- A tracked robot's swing arm has two steel plates, and each turns on a fixed pin through one of these.
- Arm plate: 6 mm thick, with a reamed 24 mm hole.
- Pin: 19.9 mm ground stainless steel.
- A fixed frame plate stands 4 mm outside the arm plate's outer face. The arm must not rub on it, steel on steel.
- Motion: rocking through 25 degrees, many times a minute on rough ground.
- Load: up to 2.4 kN radially at full bump, with some side thrust when the robot turns.
- Mud and water get in, and greasing will be rare.
- 2,400 a year.

Slow rocking under load, with dirt and little grease, suits a plain bearing of phosphor bronze on the stainless pin. It takes the side thrust as well if it has a flange.

The flange is 30 mm across and 3.5 mm thick. It fills the 4 mm gap to the frame but for 0.5 mm, so bronze meets the frame before the arm can. The seat is 24.06 mm, a press fit in the reamed hole, and 8 mm long, so it reaches 2 mm past the plate and lengthens the bearing. With the end chamfers off, the 20 mm bore carries on 10.5 mm: 2.4 kN / (20 x 10.5) = 11.4 MPa, which is light for bronze.

Pressing can close the bore by up to 0.06 mm, and at least 0.04 mm of play is left on the pin. Seat, flange face and bore are turned in one setting, so they run true to each other.

The model, in build123d:

```python
"""Pivot bush."""

import math
from build123d import *

LEAD_IN = 0.5  # chamfer on shaft ends and bores
PIVOT_D = 20
BUSH_D, BUSH_PRESS, BUSH_LENGTH, BUSH_FLANGE_D, BUSH_FLANGE_T = 24, 0.06, 8, 30, 3.5


def contour(rows):
    """Corners (d, z) of steps or bores (d, from, to). A step may add a lead-in (depth, length), where it rises from a thinner one."""
    points, sizes = [], [math.inf, *(row[0] for row in rows), math.inf]
    for (d, start, end, *lead), before, after in zip(rows, sizes, sizes[2:]):
        depth, length = lead[0] if lead else (0, 0)
        points += [(d - 2 * depth, start), (d, start + length)] if lead and before < d else [(d, start)]
        points += [(d, end - length), (d - 2 * depth, end)] if lead and after < d else [(d, end)]
    return points


def turned(steps, bores=(), lead_in=LEAD_IN):
    """Half section (r, z) of a round piece from its outside steps and bores; the ends are chamfered."""
    def side(rows, way):
        points = [(d / 2, z) for d, z in contour(rows)]
        (r0, z0), (r1, z1) = points[0], points[-1]
        return [(r0 + way, z0), (r0, z0 + abs(way)), *points[1:-1], (r1, z1 - abs(way)), (r1 + way, z1)]
    inside = side(bores, lead_in) if bores else [(0, steps[0][1]), (0, steps[-1][2])]
    return side(steps, -lead_in) + inside[::-1]


BUSH = ([(BUSH_D + BUSH_PRESS, -BUSH_LENGTH, 0), (BUSH_FLANGE_D, 0, BUSH_FLANGE_T)], [(PIVOT_D, -BUSH_LENGTH, BUSH_FLANGE_T)])
section = turned(*BUSH)

with BuildPart() as piece:
    with BuildSketch(Plane.XZ):
        Polygon(*section, align=None)
    revolve(axis=Axis.Z)

result = piece.part
```
